A diamond dresser travels in the case of a grinding head. It needs a holder on the case's plywood floor.

- The dresser is a round steel bar, 10 mm in diameter and 100 long, with a pointed diamond end that must be protected.
- It stands upright, point down, and is drawn out by hand with at least 30 mm to grip.
- The case is also carried with its floor upright. The dresser must stay put then.
- Room round the dresser's axis: 14 mm towards the head, 21 on the opposite side, 17 towards the end wall.
- 100 are needed a year.

When the case hangs, the dresser lies level and only its socket holds it. Its middle, 50 mm from the point, should therefore be inside. I make the socket 60 mm deep, which leaves 40 mm to grip.

The bore is 10.2 mm: close enough that the bar does not rattle, loose enough to draw with two fingers. Endways, though, a plain bore would hold the bar only by the friction of its own weight when the case hangs. At about 0.3 for steel on beech, a knock of 0.3 g or a lean of 17° towards the lid would set it sliding, and the shut lid leaves 86 mm free beyond its end, so it could leave the 60 mm socket altogether. The top 20 mm of the socket is therefore opened to 12 mm and lined with soft wool felt, 1.5 mm thick, which the bar squeezes to 1 mm. At about 0.02 N/mm² over 630 mm² of bar, the felt presses with 12.6 N. With a friction of 0.2 it holds 2.5 N, four times the bar's weight of 0.6 N, and two fingers still draw the bar. The block is beech, 24 mm square and 70 high, so 10 mm of wood remains under the diamond and about 7 mm round the bar, or 6 mm round the felt. Half of 24 is 12 mm, inside the 14 free towards the head. It is sawn to length, the socket and its wider mouth are milled in from the top, and after varnishing the felt is glued into the mouth and the block to the floor. The socket, the block's foot and its place on the floor are kept free of varnish, since glue needs bare wood and the bore has no play to spare.

The model, in FreeCAD:

```python
"""Socket block."""

import FreeCAD as App
import Part
from FreeCAD import Vector

SOCKET_BLOCK = (24, 24, 70)
SOCKET = (10.2, 60)  # d, depth
MOUTH = (12, 20)  # d, depth; lined with 1.5 mm felt that grips the bar

width, depth, height = SOCKET_BLOCK
socket_d, socket_depth = SOCKET
mouth_d, mouth_depth = MOUTH

block = Part.makeBox(width, depth, height, Vector(-width / 2, -depth / 2, 0))
socket = Part.makeCylinder(socket_d / 2, socket_depth, Vector(0, 0, height), Vector(0, 0, -1))
mouth = Part.makeCylinder(mouth_d / 2, mouth_depth, Vector(0, 0, height), Vector(0, 0, -1))

result = block.cut(socket).cut(mouth)
Part.show(result)
```
